- Seals the lift-off cover of a scrubber's dirty-water tank, so that the suction fan can hold a vacuum in it.
- The tank's neck has a 236 mm round mouth. Around it is a flat moulded face that begins to round off at about 264 mm diameter.
- The cover is a formed plastic disc of 272 mm. Its rim is flat, and the part stays on it when the cover is lifted. Its dished middle hangs in the mouth with about 4 mm of play all round.
- Full vacuum is 13 kPa. Nothing else presses the cover down except its own weight of a few hundred grams.
- The moulded face is not perfectly flat.
- Dirty water, detergent, 5 to 40 °C; opened by hand daily.
- 300 a year.

The seal has to let the fan start a vacuum with almost no weight on it, then carry the pull of that vacuum. Soft foam can follow a moulded face that is not quite flat, but the cover's weight alone does not press it down far enough, as the sum below shows. The foam must be closed-cell: open cells would let air through and soak up dirty water.

The ring is 238 mm inside, 1 mm clear of the mouth all round. It is 264 mm outside, so with the cover centred it stays on the flat part of the neck and inside the cover's rim. That makes a band 13 mm wide with an area of about 10,200 mm². With the cover 4 mm off centre, at least 9 mm of that width still bears on the flat.

Full vacuum draws the cover down with some 600 N. Over that band the pressure is about 0.06 MPa, which should squeeze the 4 mm foam by about a third; the grade has to be tested for that and for recovery. The cover's own weight, about 3 N, gives only 0.0003 MPa and squeezes the foam by less than 0.01 mm. So the ring does not close by weight: at first air leaks in at the low spots of the neck, and the fan has to draw the cover down in spite of that leak. To take up 0.5 mm it needs about 5 kPa. This start has to be tested too, on the least flat neck. A flat ring is simply cut from sheet and glued to the cover.

CAD program (build123d, mm):

```python
"""Cover seal. Full vacuum draws the cover onto it with some 600 N, which squeezes it by a third."""

from build123d import *

ON = (Align.CENTER, Align.CENTER, Align.MIN)
MOUTH_D = 236


def disc(d, z0, z1, mode=Mode.ADD, at=((0, 0),)):
    with Locations(*((x, y, z0) for x, y in at)):
        Cylinder(d / 2, z1 - z0, align=ON, mode=mode)


COVER_D = 272
COVER_SEAL = 4

with BuildPart() as seal:
    disc(COVER_D - 8, 0, COVER_SEAL)
    disc(MOUTH_D + 2, 0, COVER_SEAL, Mode.SUBTRACT)

result = seal.part
```
